Between the two stages of a planetary gearbox, this carrier takes torque from three planet pins and hands it to the next stage's sun. The pins have 13.05 mm shanks and stand on a 57.6 mm circle at 90, 210 and 330°, all on the rear face, which is the datum. The sun's shaft end has 36 involute teeth, module 0.8 and 20°, with tips at 29.43 mm, and reaches from the datum 10 mm forward. The torque is 100 Nm at peak and reverses; the speed is 810 rpm in grease. Nothing but the gear meshes centres the assembly, which floats 0.3 mm each way along the axis. It turns inside ring teeth of 84.8 mm bore, and the next stage begins 10.8 mm ahead of the datum. 2,000 a year are needed.

With 10.8 mm of length and 0.3 mm of float, the carrier can be a flat disc of 10 mm. At 83 mm across it clears the ring teeth by 0.9 mm and leaves 6.2 mm of steel between each pin hole and the rim, and 7.6 mm between hole and sun.

The sun's own teeth serve as a spline, so I broach the matching form through the disc. The engaged height is about 1 mm over 36 teeth and 10 mm: 100 Nm at 14.2 mm radius is 7 kN, which on 360 mm² gives 20 MPa. That needs no key and no hardened bore.

I turn it from 42CrMo4, strong enough to keep its grip on pins that see a reversing 1.2 kN each. The pin holes are reamed to 13 mm right through, which leaves 0.05 mm of press fit over nearly the full thickness. A small countersink at each hole's rear end guides the pin in and lets it seat flat.

CAD program (build123d, mm):

```python
"""First carrier."""

from math import acos, cos, degrees, dist, radians, sin, tan
from build123d import *

LEAD = 0.5
MODULE, PRESSURE_ANGLE = 0.8, 20
SUN_TEETH = 36
PLANET_TEETH = 36
THINNING = 0.03  # the sun's teeth are this much thinner than standard, and the broached form matches them
ORBIT = MODULE * (SUN_TEETH + PLANET_TEETH) / 2
IN_ANGLES = (90, 210, 330)
SPLINE_D, SPLINE_BORE = 29.4, 27.4  # the output sun's shortened teeth in the first carrier
PIN_SHANK_D = 13
CARRIER_D = 83
FIRST_DISC_T = 10


def polar(r, angle):
    return r * cos(radians(angle)), r * sin(radians(angle))


def circle_of(pcd, angles=(0, 90, 180, 270)):
    return [polar(pcd / 2, a) for a in angles]


def corners(section):
    """Points (radius, z) of a half section that is given by corners (diameter, z) and (diameter, z, chamfer)."""
    points, out = [(c[0] / 2, c[1]) for c in section], []
    for k, (corner, p) in enumerate(zip(section, points)):
        beside = (points[k - 1], points[(k + 1) % len(points)])
        out += [tuple(a + (b - a) * corner[2] / dist(p, q) for a, b in zip(p, q)) for q in beside] if len(corner) == 3 else [p]
    return out


def rounded(points):
    """A face from corners (x, y) and (x, y, radius)."""
    with BuildSketch(mode=Mode.PRIVATE) as face:
        with BuildLine():
            Polyline(*[p[:2] for p in points], close=True)
        make_face()
        for x, y, radius in (p for p in points if len(p) == 3):
            fillet(face.vertices().sort_by_distance((x, y, 0))[0], radius)
    return face.sketch


def turned(section):
    """The half section of a turned piece, ready to revolve about z."""
    return Plane.XZ * rounded(corners(section))


def flank(teeth, radius, thinning):
    """Half the angle of an involute tooth at that radius."""
    pitch_r, involute = MODULE * teeth / 2, lambda a: tan(a) - a
    base_r = pitch_r * cos(radians(PRESSURE_ANGLE))
    return 90 / teeth + degrees(involute(radians(PRESSURE_ANGLE)) - involute(acos(base_r / radius)) - thinning / 2 / pitch_r)


def toothed(teeth, root_r, foot_r, tip_r, thinning):
    """A spur gear with a tooth on +x, whose flanks run from foot_r to tip_r."""
    radii, pitch = (foot_r, (foot_r + tip_r) / 2, tip_r), 360 / teeth
    side = lambda middle, way: [polar(r, middle + way * flank(teeth, r, thinning)) for r in radii]
    with BuildSketch(mode=Mode.PRIVATE) as face:
        with BuildLine():
            for middle in (k * pitch for k in range(teeth)):
                rising, falling = side(middle, -1), side(middle, 1)
                ThreePointArc(*rising)
                ThreePointArc(rising[-1], polar(tip_r, middle), falling[-1])
                ThreePointArc(*falling[::-1])
                ThreePointArc(falling[0], polar(root_r, middle + pitch / 2), side(middle + pitch, -1)[0])
        make_face()
    return face.sketch


def pinion(teeth, tip_d=None):
    pitch_r = MODULE * teeth / 2
    return toothed(teeth, pitch_r - 1.25 * MODULE, pitch_r - 0.9 * MODULE, tip_d / 2 if tip_d else pitch_r + MODULE, THINNING)


IN_PINS = circle_of(2 * ORBIT, IN_ANGLES)
FIRST_CARRIER = [(SPLINE_BORE, -FIRST_DISC_T, 0.3), (CARRIER_D, -FIRST_DISC_T, LEAD), (CARRIER_D, 0, LEAD), (SPLINE_BORE, 0, 0.3)]

with BuildPart() as carrier:
    revolve(turned(FIRST_CARRIER), Axis.Z)
    extrude(pinion(SUN_TEETH, SPLINE_D), FIRST_DISC_T, dir=(0, 0, -1), mode=Mode.SUBTRACT)
    with Locations(*IN_PINS):
        CounterSinkHole(PIN_SHANK_D / 2, PIN_SHANK_D / 2 + 0.3, counter_sink_angle=90)

result = carrier.part
```
